A cat enters a litter box through a fixed round bezel and steps into a drum that turns later. Between them goes a smooth passage that spills no litter.

Datum: the drum's axis; s runs forward along it, angles from the top.
- Drum: flat front wall at s = 156, mouth radius 200. It turns at 2 rpm and may move slightly.
- Bezel: entry collar of inner radius 180 and wall 2.5, centred 5 below the axis. Its rear edge lies in a plane that crosses the axis at s = 182 and leans back by 8° at the top.
- Bezel bosses for 2.9 mm screws at radius 218: s = 164 at ±55°, s = 208 at ±150°.
- Five bezel ribs can support the sill from below.
- A felt strip 5 wide must seal against the drum's wall, across a gap of 3.
- Two light beams cross the entry: at axis height at s = 173, and 105 lower at s = 184.
- A 10 kg cat steps on the bottom.

The bezel leans and the drum's wall doesn't, so the passage is a wedge: about 55 mm long under the sill and only 3 mm at the top. It flares from a radius of 186 behind the bezel to 196 at the drum. A paw or a grain meets no step against its way in.

The rear end reaches 1.5 mm into the drum's mouth, so litter falls off it inside the drum. Its outside radius is 198.3, which leaves 1.7 mm all round. A flange 3 mm in front of the drum's wall carries the felt, hidden from the cat.

ABS is moulded 2.3 mm thick at the rear edge and in the towers, and 2.3 to 3.3 mm in the flare. At the top the rear ring, flare and flange run together. Left solid, they would be up to 5.7 mm thick, sink there and could warp the felt's flange, so this mass is hollowed from the front, inside a radius of 196, which leaves about 2.5 mm over the flare. Where the flange joins the flare, about 75° from the top on either side, up to about 4.5 mm remains, and a slight sink may show in the passage. The core forms the flare and leaves toward the drum, where it is widest. Four hollow towers reach forward from the flange to the bezel's bosses. Under the cat the front edge bears on the bezel's ribs, so the thin wall needn't carry a paw as a cantilever. The 6 mm beam holes lie across the pull and are drilled.

CAD program (CadQuery, mm):

```python
"""Throat."""

from math import cos, radians, tan
import cadquery as cq

DRAFT = 1
FINE_DRAFT = 0.6
SMALL, LARGE, TINY, STOUT = 2.9, 3.5, 2.2, 5  # thread-forming screws
CLEAR = {TINY: 2.5, SMALL: 3.2, LARGE: 3.9, STOUT: 5.3, 3: 3.4}
BEAM_Z = 7
BEAM_D = 6
FACE_S = 178
FACE_TILT = 8
STEP_H = 10
ENTRY_R = 180
ENTRY_V = -5
ENTRY_L = 6
ENTRY_T = 2.5
THROAT_R, THROAT_S, THROAT_T = 196, 154.5, 2.3  # where the throat ends in the drum's mouth
THROAT_PLAY = 1.4  # behind the bezel's edge, for the scatter of two large mouldings
FLANGE_R, FLANGE_T, THROAT_SCREW_R, THROAT_SCREW_ANGLES, THROAT_TOWER_D = 210, 2.5, 218, (55, 150), 12.6
DRUM_FRONT = 156
ENTRY_BEAMS = [(202, 0, 180), (177, -105, 191)]
FELT_T = 3
FLANGE_S = DRUM_FRONT + FELT_T
FLIP = cq.Location((0, 0, 0), (1, 0, 0), 180)
FACE = cq.Location((0, 0, FACE_S), (1, 0, 0), -FACE_TILT)


def slope(angle):
    return tan(radians(angle))


ENTRY_SENSORS = [cq.Location((side * x, v, s), (0, 0, 1), -90 * side) * FLIP for side in (-1, 1) for x, v, s in ENTRY_BEAMS]
THROAT_SEATS = [
    cq.Location((0, 0, 0), (0, 0, 1), side * angle)
    * cq.Location((0, THROAT_SCREW_R, FACE_S + 4 - THROAT_SCREW_R * cos(radians(angle)) * slope(FACE_TILT)))
    * FLIP
    for angle in THROAT_SCREW_ANGLES
    for side in (-1, 1)
]


def cone(d, z0, z1, draft=DRAFT):
    """A round body that is d across at z0 and narrows toward z1; a negative draft widens it."""
    profile = [(0, z0), (d / 2, z0), (d / 2 - abs(z1 - z0) * slope(draft), z1), (0, z1)]
    return cq.Workplane("XZ").polyline(profile).close().revolve(360, (0, 0, 0), (0, 1, 0)).val()


def entry(grow):
    return cone(2 * (ENTRY_R + grow), DRUM_FRONT, 240, -FINE_DRAFT).moved(cq.Location((0, ENTRY_V, 0), (0, 0, 1), 90))


def throat_flare(grow):
    """The room in the throat, which flares from behind the bezel's edge into the drum's mouth; its skin moved out by grow."""
    h, r = STEP_H - ENTRY_L + 0.4 + grow, ENTRY_R + ENTRY_T + THROAT_PLAY + 2.2 + grow
    front = FACE * cq.Location((0, ENTRY_V / cos(radians(FACE_TILT)) - h * slope(FACE_TILT), h))
    mouth = cq.Workplane("XY", origin=(0, 0, THROAT_S + grow)).circle(THROAT_R + grow)
    edge = cq.Workplane(cq.Plane(front)).circle(r)
    return cq.Solid.makeLoft([mouth.val(), edge.val()], True)


def throat_tower(seat, less):
    """A screw tower of the throat, its skin moved in by less."""
    return cone(THROAT_TOWER_D - 2 * less, less, seat.toTuple()[0][2] - FLANGE_S, -FINE_DRAFT).moved(seat)


def beam_holes():
    """The holes in the throat through which the entry's sensors look."""
    return [sensor * cq.Location((0, 7, BEAM_Z), (1, 0, 0), 90) for sensor in ENTRY_SENSORS]


drilled = True

# the felt's flange
flange = cq.Workplane("XY", origin=(0, 0, FLANGE_S)).circle(FLANGE_R).extrude(FLANGE_T)
flange = flange.union(
    cq.Workplane("XY", origin=(0, 0, FLANGE_S))
    .pushPoints([seat.toTuple()[0][:2] for seat in THROAT_SEATS])
    .circle(THROAT_TOWER_D / 2 + 3)
    .extrude(FLANGE_T)
)
flange = flange.cut(cq.Workplane("XY", origin=(0, 0, FLANGE_S)).circle(THROAT_R - 2).extrude(FLANGE_T))

throat = cq.Workplane(obj=cone(2 * (THROAT_R + THROAT_T), THROAT_S, FLANGE_S + 1, -DRAFT)).union(flange)
throat = throat.cut(cone(2 * THROAT_R, THROAT_S + THROAT_T + 0.1, FLANGE_S + FLANGE_T + 1, -FINE_DRAFT))  # hollowed from the front, so that the top is no solid mass
throat = throat.union(throat_flare(THROAT_T))
for seat in THROAT_SEATS:
    throat = throat.union(throat_tower(seat, 0))
throat = throat.cut(throat_flare(0)).cut(entry(ENTRY_T + THROAT_PLAY))
for seat in THROAT_SEATS:
    throat = throat.cut(throat_tower(seat, THROAT_T))
    throat = throat.cut(cone(CLEAR[SMALL], -1, 4, 0).moved(seat))
if drilled:
    for place in beam_holes():
        throat = throat.cut(cone(BEAM_D, 0, -22, 0).moved(place))

result = throat
```
